In two joints of a welding robot, cables pass through the middle of an oil-filled gear reducer. A fixed liner must keep oil and turning parts away from them. One part serves both joints; 400 are needed a year.

Distances run along the joint's axis from the face where the cables enter:
- It is held in a 51 H7 bore, 14 mm long, starting at that face. The joint must be oil-tight.
- Beyond it lies the reducer's 54 mm bore, up to 104 mm, turning at up to 2,160 rpm.
- A lip seal for a 50 mm shaft runs on it, with its lip at 116 mm in one joint and 136 mm in the other. The seal is pushed on from the far end.
- The cables need a passage of at least 40 mm, without sharp edges.
- Room: 10 mm ahead of the face within 63 mm diameter, as a hose fitting stands on it 40 mm from the axis in one joint, and 160 mm beyond it.

The seal sets the outside at 50 mm, which leaves 2 mm all round to the turning bore. A 44 mm passage then gives a 3 mm wall, stiff enough to stand free from one end. I turn it from C45 tube, so little is bored away, and steel gives the seal a harder track than aluminium would.

The seat is ground to 51.07 mm over 13 mm. In an H7 bore that is 0.04 to 0.07 mm of interference, and retaining compound closes it against oil. A 56 mm collar, 3 mm thick, stops on the entry face and sets the depth.

The 50 mm track runs on to 143 mm, so it covers both lip positions. Its last 3 mm taper to 48 mm and open the lip as the seal goes on. Both mouths of the bore are rounded by 1.5 mm for the wires.

CAD program (FreeCAD, mm):

```python
"""Cable sleeve."""

import math

import FreeCAD as App
import Part
from FreeCAD import Vector

SLEEVE_SEAT = 51
PRESS = 0.07
SLEEVE = [(22, -3, 1.5), (28, -3, -0.5), (28, 0), ((SLEEVE_SEAT + PRESS) / 2, 0), ((SLEEVE_SEAT + PRESS) / 2, 13), (25, 15), (25, 143), (24, 146), (22, 146, 1.5)]


def outline(corners):
    """A closed outline. A third number rounds its corner, or bevels it if it is negative."""
    points = [Vector(c[0], 0, c[1]) for c in corners]
    bends = []
    for i, c in enumerate(corners):
        p = points[i]
        if len(c) == 2:
            bends.append([p])
            continue
        size = c[2]
        back = (points[i - 1] - p).normalize()
        ahead = (points[(i + 1) % len(points)] - p).normalize()
        if size > 0:
            half = back.getAngle(ahead) / 2
            reach = size / math.tan(half)
            middle = p + (back + ahead).normalize() * (size / math.sin(half) - size)
            bends.append([p + back * reach, middle, p + ahead * reach])
        else:
            bends.append([p - back * size, p - ahead * size])

    edges = []
    for i, bend in enumerate(bends):
        edges.append(Part.LineSegment(bends[i - 1][-1], bend[0]).toShape())
        if len(bend) == 3:
            edges.append(Part.Arc(*bend).toShape())
        elif len(bend) == 2:
            edges.append(Part.LineSegment(*bend).toShape())
    return Part.Face(Part.Wire(edges))


def turned(profile):
    """Revolves corners (r, z) about z."""
    return outline(profile).revolve(Vector(0, 0, 0), Vector(0, 0, 1), 360)


profile = SLEEVE

piece = turned(profile)

result = piece
Part.show(result)
```
